Five of these side by side, 8.0 mm apart, form the top of each fender on a building-block toy scooter. Together they should read as one glossy white surface, nearly flat at the outside and rolling down toward the footboard. That makes 1,000,000 a year.

Datum: the centre of a stud, on the top face of the fender's base; x points outward.
- The stud at x = 0 is 4.825 mm across and 1.7 mm high. The base reaches 3.9 mm either side of it.
- On four of the five, a small plate hangs from the outer part. Its top face is 3.2 mm up, with the same stud at x = 8.0 mm; its body runs from x = 4.1 to 11.9 mm, level with the datum below.

Each stud should hold with about 5 N. Thumbs press the piece on, and no paint is available.

Two studs at different heights call for a stepped underside. The inner half stands at the datum, and from x = 3.9 mm outward the underside is 3.2 mm higher, with a 4.8 mm socket at each level.

The piece is 15.8 mm long and 6.4 mm high, which leaves a 1.1 mm roof over the upper socket. Its width of 7.8 mm leaves 0.2 mm between neighbours. The top is flat for the outer 4 mm, then follows a quarter ellipse down to a nose 1.4 mm high.

Over the lower socket that curve would leave up to 3.8 mm of solid plastic, which would sink and spoil the gloss. A core follows the curve from below and brings the roof to about 1.2 mm. That core alone would leave the plastic between the two sockets about 3 mm thick under the glossy top, 2.5 times that roof, and it would sink in a line across all five. So the higher underside has two slots against the step, from x = 3.9 to 4.6 mm, each 2.1 mm across and 1.7 mm deep, with 1.2 mm left between them to back the rib that grips the upper stud. The core keeps the lower socket's outline, and so reaches x = 2.7 mm on either side of that socket's rib. That leaves a roof of 1.2 to 1.3 mm over the slots, with walls of 1.2 mm and 0.7 mm beside them, and side walls of about 1.2 mm. A wall as thick as the roof can still show as a faint line, so the gloss must be judged on the first mouldings.

White ABS takes a gloss from a polished mould, so no paint is needed. The two-plate injection mould's parting steps up with the underside, and the sides have 0.6° of draft.

The model, in build123d:

```python
"""Curved slope. Its low end stands on a stud at the origin; under its high end, on +x, the underside steps up by one plate."""

from math import radians, sin, sqrt
from build123d import *

PITCH = 8.0
PLAY = 0.2  # a piece is this much shorter than the modules that it fills
MODULE = PITCH - PLAY
DRAFT = 0.6
EDGE = 0.15  # half the corner radius inside the sockets
PLATE_H = 3.2
SOCKET, SOCKET_DEPTH = 4.8, 2.1
WALL, SOCKET_RIB = 1.2, 1.2  # a rib on the wall grips each stud
TUBE_D, POST_D = PITCH * sqrt(2) - SOCKET, PITCH - SOCKET
TUBE_BORE = 4.5  # the system has 4.8, whose wall would not fill
SLOPE_H, SLOPE_NOSE, SLOPE_FLAT = 2 * PLATE_H, 1.4, 4.0
STEP_SLOT_W, STEP_SLOT_DEPTH = 0.7, 1.7  # cores the plastic between the sockets, which would sink


def span(modules):
    return modules * PITCH - PLAY


def row(count):
    """Centres of so many modules, about zero."""
    return [(k - (count - 1) / 2) * PITCH for k in range(count)]


def sockets(plane, across, along):
    """The hollow underside for so many studs, which ribs on its walls grip, and its posts or tubes"""
    with BuildSketch(plane) as hollow:
        RectangleRounded(span(across) - 2 * WALL, span(along) - 2 * WALL, 2 * EDGE)
        with GridLocations(PITCH, PITCH, across, along):
            Rectangle(PITCH, SOCKET_RIB, mode=Mode.SUBTRACT)
            Rectangle(SOCKET_RIB, PITCH, mode=Mode.SUBTRACT)
        Rectangle((across - 1) * PITCH + SOCKET, (along - 1) * PITCH + SOCKET)
        for y in row(along - 1):
            with Locations((0, y)):
                if across > 1:
                    Circle(TUBE_D / 2, mode=Mode.SUBTRACT)
                    Circle(TUBE_BORE / 2)
                else:
                    Circle(POST_D / 2, mode=Mode.SUBTRACT)
    return hollow.sketch


SLOPE_STEP, SLOPE_HEEL = MODULE / 2, PITCH + MODULE / 2
SLOPE_CREST = SLOPE_HEEL - SLOPE_FLAT
SLOPE_LEAN = PLATE_H * sin(radians(DRAFT))
SLOPE_SOCKETS = [(0, 0, 0), (PITCH, 0, PLATE_H)]


def slope_coring():
    """The room under the curve, above the lower socket and in its outline"""
    with BuildPart() as room:
        with BuildSketch(Plane.XZ):
            with Locations((SLOPE_CREST, SLOPE_NOSE)):
                Ellipse(SLOPE_CREST + MODULE / 2 - WALL, SLOPE_H - SLOPE_NOSE - WALL)
        extrude(amount=MODULE / 2, both=True)
        extrude(sockets(Plane.XY.offset(SOCKET_DEPTH), 1, 1), amount=SLOPE_H, mode=Mode.INTERSECT)
    return room.part


nose, crest, heel, lean = -MODULE / 2, SLOPE_CREST, SLOPE_HEEL, SLOPE_LEAN
with BuildPart() as slope:
    with BuildSketch(Plane.XZ):
        with BuildLine():
            EllipticalCenterArc((crest, SLOPE_NOSE), crest - nose, SLOPE_H - SLOPE_NOSE, start_angle=90, arc_size=90)
            Polyline((nose, SLOPE_NOSE), (nose, 0), (SLOPE_STEP - lean, 0), (SLOPE_STEP, PLATE_H), (heel, PLATE_H), (heel - lean, SLOPE_H), (crest, SLOPE_H))
        make_face()
    extrude(amount=MODULE / 2, both=True)
    with BuildSketch():
        Rectangle(4 * PITCH, MODULE)
    extrude(amount=SLOPE_H + PLAY, taper=DRAFT, mode=Mode.INTERSECT)
    # A socket at each level
    for level in SLOPE_SOCKETS:
        extrude(sockets(Plane(level), 1, 1), amount=SOCKET_DEPTH, mode=Mode.SUBTRACT)
    add(slope_coring(), mode=Mode.SUBTRACT)
    # Two slots against the step, with a web between them that backs the upper socket's rib
    with BuildSketch(Plane.XY.offset(PLATE_H)):
        with Locations((SLOPE_STEP, 0)):
            Rectangle(STEP_SLOT_W, MODULE - 2 * WALL, align=(Align.MIN, Align.CENTER))
            Rectangle(PITCH, SOCKET_RIB, mode=Mode.SUBTRACT)
    extrude(amount=STEP_SLOT_DEPTH, taper=DRAFT, mode=Mode.SUBTRACT)

result = slope.part
```
